Two angular contact bearings, 12 × 32 × 10 mm, stand back to back on a 12 mm pinion shaft in a robot's wrist. Their outer rings are held exactly 40.00 mm apart by a sleeve of 27 mm bore. Your part keeps the inner rings apart. When the shaft nut comes tight with about 3 kN, the pair must be preloaded by 0.02 mm of closure, with nothing left to adjust. The shoulders of the inner rings are about 18 mm across. The part turns with the shaft, in grease. Each robot has two such shafts, which makes 2,000 pieces a year.

A plain turned sleeve in S355 does the job; it bears on rings, not on rollers, and needs no hardening.

Its length sets the preload. It is 39.98 mm long, 0.02 mm less than the gap between the outer rings, and its ends are ground to that size. The nut closes the inner rings on to it, and the preload is then fixed.

The outside is 17 mm, which keeps the end faces on the shoulders of the inner rings and 5 mm clear of the outer sleeve all round. The bore is 12.1 mm, so it slides over the shaft and does not steer the rings.

The section is 112 mm², so 3 kN gives 27 MPa and shortens the sleeve by 0.005 mm. That adds to the preload, which is why the nut's torque has to be held. Small chamfers keep burrs off the bearing faces.

The part in CadQuery (millimetres):

```python
"""Pinion spacer."""

import cadquery as cq

PRELOAD = 0.02
B7201 = (12, 32, 10)
FORK_FLOOR = -119
LOCK_RING_LENGTH = 9.5
SHAFT_BEARING_X = -49.5

SHAFT_SPAN = SHAFT_BEARING_X - FORK_FLOOR - LOCK_RING_LENGTH - 2 * B7201[2]
outside = 17
bore = B7201[0] + 0.1
lead = 0.3

result = (
    cq.Workplane("XY")
    .circle(outside / 2)
    .circle(bore / 2)
    .extrude(SHAFT_SPAN - PRELOAD)
    .faces("<Z or >Z")
    .edges()
    .chamfer(lead)
)
```
